Job: hold the undriven arm of a servo's swinging bracket on its plain bearing. Sizes run inward from the arm's inside face.

The arm is 2 mm sheet, 20 mm wide with a round end. Its four M3 x 5 screws sit evenly spaced on a 14 mm circle and reach 3 mm in. The bearing is a plastic bush, 8.09 mm outside, to be pressed in from the case side; its 10 mm flange starts 3.5 mm in, and its other end stops 0.3 mm in. A screw flange of 7.2 mm, level with the arm's inside face, keeps the bush on its pivot, so the bush's end must stay open to it.

The case lies 4.7 mm in. A fixed bracket starts 2.7 mm in, with its edge hollowed to a radius of 10.5 mm about the axis. The whole assembly floats 0.3 mm each way.

A blocked arm pushes with 36 N radially. We build 50,000 a year, for indoor use.

This disc carries little load but must run true, with its screw circle square to its bore. I turn it from 6061-T6 bar and ream the bore in the same piece, then drill and tap the four holes.

The flange is 20 mm across, so it backs the whole round end of the arm and still passes the fixed bracket's hollow with 0.5 mm to spare as it floats. At 2.5 mm thick it gives the M3 screws five turns of thread.

A hub of 10 mm runs on to 3.5 mm. It lengthens the press seat and meets the bush's flange, which is equally wide, so thrust passes from plastic to a full ring of metal.

The bore is 8.0 mm, which grips the bush by 0.09. It runs straight through, because the retaining screw's flange has to reach the bush's outer end. Both rims of the flange are chamfered by 0.25 mm.

The model, in OpenSCAD:

```openscad
// Idler disc.

$fn = 96;

DISC_D = 20;
DISC_T = 2.5;
DISC_CIRCLE = 14;
DISC_THREAD = 3;
DISC_EDGE = 0.25;
HUB_D = 10;
HUB_L = 1;
IDLER_DISC_L = DISC_T + HUB_L;
BUSH_D = 8;
eps = 0.01;

// A round piece, from the (diameter, z) corners of its half section.
module turned(profile) {
    rotate_extrude()
        polygon([for (p = profile) [p[0] / 2, p[1]]]);
}

// A disc's flange and hub from the outer face inward, as (diameter, z).
function disc_profile(bore, length, e = DISC_EDGE) = [
    [DISC_D - 2 * e, 0],
    [DISC_D, e],
    [DISC_D, DISC_T - e],
    [DISC_D - 2 * e, DISC_T],
    [HUB_D, DISC_T],
    [HUB_D, length],
    [bore + 0.6, length],
    [bore, length - 0.3],
    [bore, 0]
];

module disc() {
    difference() {
        turned(disc_profile(BUSH_D, IDLER_DISC_L));
        for (a = [0 : 90 : 270])
            rotate([0, 0, a])
                translate([DISC_CIRCLE / 2, 0, -eps])
                    cylinder(d = DISC_THREAD, h = DISC_T + 2 * eps);
    }
}

disc();
```
